A carriage that travels 115 mm needs a bracket for its wiring. Datum: the carriage's right side face; x outwards, y to the rear from the line of two M3 tapped holes, z up from the rod's axis. The holes are at z = 12.5 and 20.5.

The bracket carries two things. One is a snap-in connector for a 2 mm panel, body 20.5 × 5.8; with its plug it reaches to x = -13. The other is the moving end of a ribbon cable, in a clamp with one M3 screw. The clamp sits on a face at z = 55, its screw at x = -9, y = 21.

Mind the neighbours. A motor fills x = -35 to -7, y = -22.5 to 5.5, up to z = 62. Its lead screw, 6 thick, stands out of its top at x = -21, y = -8.5, and rises to z = 81. A fixed bridge begins at y = 6.5, and what you pass over on it reaches z = 41.3. Loads are only the cables' pull. 800 a year.

One blade of 2 mm galvanised steel can hold both, and 2 mm is what the connector snaps into. It is laser cut and folded once.

The lower part is 11 wide, so its rear edge at y = 5.5 passes 1 mm in front of the bridge. From z = 44, which is 2.7 mm above anything that it passes over, an arm reaches back to y = 26. There the sheet is folded inwards as a shelf with its top at z = 55. The shelf ends at x = -15, far enough for the clamp, and has a clinch nut for its screw because nobody can hold a loose nut over the bridge.

The connector and its plug reach inwards over the motor. I therefore set the cut-out above it, upright, from z = 66.5 to 87.5, with 0.2 mm of play all round. The plug ends 5 mm short of the motor's screw. The head widens forwards to y = -9 to leave metal on both sides.

The model, in FreeCAD:

```python
"""Lead post. Its head holds the connector of the carriage's leads; its shelf reaches over the bridge and holds the ribbon's moving end.

The origin is the brief's, but the axes are turned: x, y and z here are the brief's y, z and x.
"""

import math

import FreeCAD as App
import Part
from FreeCAD import Vector

CLEAR = {2.5: 2.9, 3: 3.4, 4: 4.5, 5: 5.5}  # clearance holes by thread
CLINCH = {3: (4.2, 6.3, 1.5), 4: (5.4, 7.9, 2)}  # self-clinching nuts by thread: hole, across and high
PIVOT_Y = 44
SHEET_T, BEND_R, SHEET_CORNER_R = 2, 2, 3
RIBBON_Y = 93
CARRIAGE_W = 42
LEAD_POST_Y, LEAD_POST_W, LEAD_POST_Z, LEAD_POST_SCREWS_Z = 36.5, 11, (8.5, 92), (12.5, 20.5)
POST_HEAD, LEAD_SOCKET_AT = (-9, 62), (-2.2, 77)  # the brief's y and z
POST_ARM_Z, POST_SHELF_Y, POST_SHELF_Z, POST_SHELF_X, POST_CLAMP_X = 44, (7.5, 26), 55, 6, 12
LEAD_SOCKET = (20.5, 5.8)
LEAD_SOCKET_PLAY = 0.2
RIBBON_SCREW_Y = 8.5


def extent(span):
    return span[1] - span[0]


def edges_at(part, *points):
    """The part's edges whose middles lie nearest to these points."""
    return [min(part.Edges, key=lambda e: (e.CenterOfMass - Vector(*p)).Length) for p in points]


RIBBON_SCREW = Vector(0, RIBBON_SCREW_Y, 0)
LEAD_POST = App.Placement(Vector(CARRIAGE_W / 2, LEAD_POST_Y, 0), App.Rotation(Vector(0, 1, 0), Vector(0, 0, 1), Vector(1, 0, 0)))
POST_CLAMP = Vector(POST_CLAMP_X, RIBBON_Y - PIVOT_Y, POST_SHELF_Z)
POST_CLAMP_HOLE = LEAD_POST.inverse().multVec(POST_CLAMP + RIBBON_SCREW)  # in the post

half, level, reach = LEAD_POST_W / 2, POST_SHELF_Z - SHEET_T / 2, POST_SHELF_X - CARRIAGE_W / 2
(foot, top), (front, neck), root = LEAD_POST_Z, POST_HEAD, POST_SHELF_Z - SHEET_T - BEND_R
outline = [(-half, foot), (half, foot), (half, POST_ARM_Z), (POST_SHELF_Y[1], POST_ARM_Z), (POST_SHELF_Y[1], root), (half, root), (half, top), (front, top), (front, neck), (-half, neck)]

blade = Part.Face(Part.makePolygon([Vector(x, y, 0) for x, y in outline + outline[:1]])).extrude(Vector(0, 0, SHEET_T))
blade = blade.makeFillet(SHEET_CORNER_R, edges_at(blade, *[(*outline[k], SHEET_T / 2) for k in (0, 1, 2, 3, 6, 7, 8)]))
for z in LEAD_POST_SCREWS_Z:
    blade = blade.cut(Part.makeCylinder(CLEAR[3] / 2, SHEET_T, Vector(0, z, 0)))
socket_w, socket_h = LEAD_SOCKET[1] + 2 * LEAD_SOCKET_PLAY, LEAD_SOCKET[0] + 2 * LEAD_SOCKET_PLAY
socket_corner = Vector(LEAD_SOCKET_AT[0] - socket_w / 2, LEAD_SOCKET_AT[1] - socket_h / 2, 0)
blade = blade.cut(Part.makeBox(socket_w, socket_h, SHEET_T, socket_corner))

# The shelf's folded sheet, seen along its bend
side = POST_SHELF_Y[0]
inner, outer = BEND_R, BEND_R + SHEET_T
bend = Vector(side, root, -BEND_R)
diagonal = Vector(0, math.sqrt(0.5), math.sqrt(0.5))
a = Vector(side, root - 1, 0)
b = bend + Vector(0, 0, inner)
c = bend + Vector(0, inner, 0)
d = Vector(side, root + inner, reach)
e = Vector(side, root + outer, reach)
f = bend + Vector(0, outer, 0)
g = bend + Vector(0, 0, outer)
h = Vector(side, root - 1, SHEET_T)
section = Part.Wire([
    Part.LineSegment(a, b).toShape(),
    Part.Arc(b, bend + diagonal * inner, c).toShape(),
    Part.LineSegment(c, d).toShape(),
    Part.LineSegment(d, e).toShape(),
    Part.LineSegment(e, f).toShape(),
    Part.Arc(f, bend + diagonal * outer, g).toShape(),
    Part.LineSegment(g, h).toShape(),
    Part.LineSegment(h, a).toShape(),
])
shelf = Part.Face(section).extrude(Vector(extent(POST_SHELF_Y), 0, 0))
shelf = shelf.makeFillet(SHEET_CORNER_R, edges_at(shelf, *[(y, level, reach) for y in POST_SHELF_Y]))

post = blade.fuse(shelf).removeSplitter()
post = post.cut(Part.makeCylinder(CLINCH[3][0] / 2, SHEET_T, POST_CLAMP_HOLE, Vector(0, -1, 0)))

result = post
Part.show(result)
```
